This part stands on the end of one stator tooth in a servo motor and carries a coil's end turns clear of the iron; both ends of all twelve teeth have one, which makes 240,000 a year. With radii from the motor's axis and heights from the core's end face, the tooth is 14 mm wide, with tips at radius 52.5 to 55.25 and its root at 74, and has a 3 mm hole in the yoke at radius 78.5; slot liners stand 3.8 mm high on both sides; 87 turns of 1.06 mm wire lie between radii 56 and 73.2 and build up 11 mm; a circuit board rests at height 18. A winding needle and later a 2.6 mm strip pass between neighbours, a flat wedge slides in at radius 55.5, and the winding may reach 148 °C.

PBT-GF30 V0 insulates, resists flame and moulds in one shot, which suits 240,000 a year; its ageing at 148 °C is to be tested. The saddle is 13.8 mm wide, just inside the tooth, and 5.5 mm high with 1.5 mm shoulders, so the wire does not bend over a sharp edge. It is cored from below to 2 mm walls with a rib in the middle.

Two 2 mm cheeks start at height 4, just over the liners' ends. They reach 18 mm, about 1.5 mm above the finished turns, and carry the board. The inner cheek's wings follow the tooth's tips and stay below radius 55.5, so the wedge slides in over them. The outer cheek is 35 mm wide and leaves about 4 mm to its neighbour for needle and strip.

A 4 mm wide foot runs out between the liners to a tapered peg, 2.9 mm at its root, which places the part. With 0.1 mm of play in its hole the peg does not grip, so the winding fixture must press the part to the core until the coil traps it.

The part in CadQuery (millimetres):

```python
"""Tooth insulator. Stands on a tooth's end: a saddle for the wire, two cheeks that reach over the liners' ends, and a foot with a peg in the yoke."""

import math
import cadquery as cq

MOULD_DRAFT = 1
TEETH = 12
TOOTH_WIDTH = 14
TIP_Y = 55.25
PEG_Y = 78.5
PEG_D = 2.9
PEG_LENGTH = 3
LINER_GAP = 3.5
LINER_OVER = 3.8
COIL_FROM = 56
COIL_TO = 73.2
BOBBIN_WALL, BOBBIN_HEIGHT, BOBBIN_SHOULDER, BOBBIN_PLAY = 2, 18, 1.5, 0.2
CHEEK_FROM = LINER_OVER + BOBBIN_PLAY
BOBBIN_SADDLE = CHEEK_FROM + BOBBIN_SHOULDER
BOBBIN_OUTER, BOBBIN_FOOT, BOBBIN_RIB = 35, (4, 81), 1.4  # the outer cheek's width; the foot's width and reach; the saddle's rib
HALF_PITCH = 180 / TEETH


def tan(degrees):
    return math.tan(math.radians(degrees))


def turned(point, degrees):
    c, s = math.cos(math.radians(degrees)), math.sin(math.radians(degrees))
    return (point[0] * c - point[1] * s, point[0] * s + point[1] * c)


def inner_cheek():
    """Its wings follow the tooth's tips, so that the wedges slide in over them."""
    knee = (TIP_Y - COIL_FROM * math.cos(math.radians(HALF_PITCH))) / math.sin(math.radians(HALF_PITCH))
    side = [(knee, COIL_FROM), *[turned((-LINER_GAP / 2, y), -HALF_PITCH) for y in (TIP_Y, TIP_Y - BOBBIN_WALL)],
            (knee - BOBBIN_WALL * tan(HALF_PITCH / 2), COIL_FROM - BOBBIN_WALL)]
    points = [*side[::-1], *[(-x, y) for x, y in side]]
    return cq.Sketch().polygon([*points, points[0]]).vertices().fillet(0.6)


width, start, length = TOOTH_WIDTH - BOBBIN_PLAY, COIL_FROM - 1.5, COIL_TO - COIL_FROM + 2.5
middle = start + length / 2
pocket = (width - 2 * BOBBIN_WALL - BOBBIN_RIB) / 2

base = (
    cq.Workplane("XY", origin=(0, middle, CHEEK_FROM))
    .rect(width, length)
    .extrude(-CHEEK_FROM, taper=MOULD_DRAFT)
)
foot = (
    cq.Workplane("XY", origin=(0, (COIL_FROM + BOBBIN_FOOT[1]) / 2, CHEEK_FROM))
    .placeSketch(cq.Sketch().rect(BOBBIN_FOOT[0], BOBBIN_FOOT[1] - COIL_FROM).vertices().fillet(1))
    .extrude(-CHEEK_FROM, taper=MOULD_DRAFT)
)

flat = width / 2 - BOBBIN_SHOULDER
bend = BOBBIN_SHOULDER * math.sin(math.radians(45))
crown = (
    cq.Workplane("XZ", origin=(0, start + length, 0))
    .moveTo(-width / 2, CHEEK_FROM)
    .lineTo(width / 2, CHEEK_FROM)
    .threePointArc((flat + bend, CHEEK_FROM + bend), (flat, BOBBIN_SADDLE))
    .lineTo(-flat, BOBBIN_SADDLE)
    .threePointArc((-flat - bend, CHEEK_FROM + bend), (-width / 2, CHEEK_FROM))
    .close()
    .extrude(length)
)

inner = (
    cq.Workplane("XY", origin=(0, 0, CHEEK_FROM))
    .placeSketch(inner_cheek())
    .extrude(BOBBIN_HEIGHT - CHEEK_FROM, taper=MOULD_DRAFT * 0.6)
)
outer = (
    cq.Workplane("XY", origin=(0, COIL_TO + BOBBIN_WALL / 2, CHEEK_FROM))
    .placeSketch(cq.Sketch().rect(BOBBIN_OUTER, BOBBIN_WALL).vertices().fillet(0.6))
    .extrude(BOBBIN_HEIGHT - CHEEK_FROM, taper=MOULD_DRAFT * 0.6)
)

# the saddle is cored from below
pockets = (
    cq.Workplane("XY", origin=(0, middle, 0))
    .placeSketch(
        cq.Sketch()
        .rarray(pocket + BOBBIN_RIB, 1, 2, 1)
        .rect(pocket, length - 2 * BOBBIN_WALL)
        .reset()
        .vertices()
        .fillet(1)
    )
    .extrude(BOBBIN_SADDLE - BOBBIN_WALL, taper=MOULD_DRAFT)
)

peg = (
    cq.Workplane("XY", origin=(0, PEG_Y, 0))
    .circle(PEG_D / 2)
    .extrude(-PEG_LENGTH, taper=MOULD_DRAFT)
)

result = base.union(foot).union(crown).union(inner).union(outer).cut(pockets).union(peg)
```
